We need two straight side rails for a six-legged robot, one robot a year. Measure from the middle of the rail's length, with y along it.

Three round hips, 90 mm across, sit at y = -225, 0 and 225. Two cross pieces, each 60 mm long, sit at y = ±150. All have channels 40.2 mm wide and 20 mm deep, and hold the rail with M4 screws through both narrow sides, on the centreline. The screws reach 5.1 mm past the rail's surface. Their places along the rail will be adjusted when the legs are set up.

The worst load is a middle leg: 37 N upward and 5.7 N m of twist, carried by the two cross pieces. Nothing should stick out past the hips, at y = ±270. Use is indoors and dry.

Adjustable screw places call for a continuous slot rather than tapped holes. Stock 20 × 40 mm slotted profile in 6063-T6 has one in the middle of each narrow side and fits the 40.2 mm channels with 0.1 mm a side. It only has to be sawn square, twice, and deburred, as the slot nuts slide in from the ends.

The slot's mouth is 6.2 mm wide with a lip 1.6 mm thick. An M4 slot nut 3.5 mm thick under that lip ends 5.1 mm below the surface, just where the screws end. The slot is 6.1 mm deep, so the screws do not bottom.

Bending is small: 37 N midway between supports 300 mm apart gives 37 × 0.3 / 4 = 2.8 N m.

I cut the rail to 530 mm. Its ends, at y = ±265, stop where the round hips' cheeks run out beside the channel, and stay 5 mm inside the hips' outer edges.

The part in CadQuery (millimetres):

```python
"""Rail. Its length, y in the brief, runs along z here; the middle is at z = 0."""

import cadquery as cq

RAIL_W, RAIL_H, RAIL_L, RAIL_R = 40, 20, 530, 1.5  # 2040 profile, slot 6
SLOT_W, SLOT_LIP, SLOT_ROOM, SLOT_STEP, SLOT_DEPTH = 6.2, 1.6, 11, 3.4, 6.1
RAIL_PORT_D, RAIL_WEB = 4.2, 1.6

slope = SLOT_DEPTH - SLOT_STEP
half = [(SLOT_W / 2, 1), (SLOT_W / 2, -SLOT_LIP), (SLOT_ROOM / 2, -SLOT_LIP), (SLOT_ROOM / 2, -SLOT_STEP), (SLOT_ROOM / 2 - slope, -SLOT_DEPTH)]
core, skin = SLOT_DEPTH, RAIL_H / 2 - RAIL_WEB
waist = RAIL_H / 2 - SLOT_ROOM / 2 - RAIL_WEB
quarter = [(core, SLOT_ROOM / 2 - slope), (waist, SLOT_ROOM / 2 - slope + core - waist), (waist, skin)]
side = [(x, -y) for x, y in quarter[::-1]] + quarter

slot = (
    cq.Workplane("XY")
    .polyline([(-x, y) for x, y in half] + half[::-1])
    .close()
    .extrude(RAIL_L / 2, both=True)
)

rail = cq.Workplane("XY").box(RAIL_W, RAIL_H, RAIL_L).edges("|Z").fillet(RAIL_R)
faces = [(x, RAIL_H / 2, angle) for x in (-RAIL_H / 2, RAIL_H / 2) for angle in (0, 180)]
for x, y, angle in faces + [(0, RAIL_W / 2, -90), (0, RAIL_W / 2, 90)]:
    rail = rail.cut(slot.translate((x, y, 0)).rotate((0, 0, 0), (0, 0, 1), angle))

hollow = (
    cq.Workplane("XY")
    .polyline(side + [(-x, -y) for x, y in side])
    .close()
    .extrude(RAIL_L / 2, both=True)
)
ports = (
    cq.Workplane("XY")
    .rarray(RAIL_H, 1, 2, 1)
    .circle(RAIL_PORT_D / 2)
    .extrude(RAIL_L / 2, both=True)
)

result = rail.cut(hollow).cut(ports)
```
